Close the left half of a cart's rear face below the deck, beside the opening for a sliding control cabinet. From the cart's middle the opening ends at 280 mm and the rounded corner begins at 950 mm. The box section above ends 360 mm over the floor. Behind the panel are two upright posts 40 mm wide, centred at 300 and 930 mm, and between them a rail from 100 to 140 mm high. All three can be tapped to suit. Fitters take the panel off to work and replace it when a pallet truck dents it. 100 a year, in a dusty hall.

It has to be cheap to replace and light to lift off, so it is a flat sheet: S235, 3 mm, laser-cut with no bends. At 668 × 258 mm it weighs 4.1 kg. The posts and the rail take the knocks, and the sheet only has to span between them.

A 2 mm gap to the corner and to the box section lets it go on after painting. The lower edge is level with the rail's at 100 mm.

Five M6 screws hold it: two on each post's middle line, at 120 and 333 mm, and one into the rail at 610 mm. That last one stops the long lower edge from rattling. The holes are 7 mm, so a spare panel still fits a frame that was tapped through another one. The corners are rounded by 2 mm. Left as the laser cuts them, the edges would cut a fitter's hands, so they are broken by 0.3 mm all round, on both faces. This is done before painting, as paint draws thin over a sharp edge. The model notes the break but doesn't draw it.

The model, in FreeCAD:

```python
"""Rear end skirt, drawn lying flat: X runs from the cart's middle to its left, Y up from the floor."""

import FreeCAD as App
import Part
from FreeCAD import Vector

WIDTH = 2000
DECK_Z = 450
BAND_H = 90
BAND_W = 50
SKIRT_Z, SKIRT_T, SKIRT_GAP = 100, 3, 2
# Edge break 0.3 on all cut edges, on both faces; it is made before painting and is not drawn
SIDE_X = WIDTH / 2
INNER_X = SIDE_X - BAND_W
BAND_Z = DECK_Z - BAND_H
SCREW_Z, SKIRT_HOLE = (120, 333), 7
POST_W = 40
OPENING_X = 280  # half the opening for the control box
EDGE_X = INNER_X - POST_W / 2
RAIL_SCREWS = (610,)


def skirt_screws(columns):
    """Where a skirt's screws stand: along the cart's side or end, and above the floor."""
    return [(s, z) for s in columns for z in SCREW_Z] + [(s, SCREW_Z[0]) for s in RAIL_SCREWS]


start, end, columns = OPENING_X, INNER_X - SKIRT_GAP, (OPENING_X + POST_W / 2, EDGE_X)

sheet = Part.makeBox(end - start, BAND_Z - SKIRT_GAP - SKIRT_Z, SKIRT_T, Vector(start, SKIRT_Z, 0))
corners = [e for e in sheet.Edges if e.BoundBox.ZLength > SKIRT_T / 2]
sheet = sheet.makeFillet(2, corners)

holes = [Part.makeCylinder(SKIRT_HOLE / 2, SKIRT_T + 2, Vector(x, y, -1)) for x, y in skirt_screws(columns)]
result = sheet.cut(holes)
Part.show(result)
```
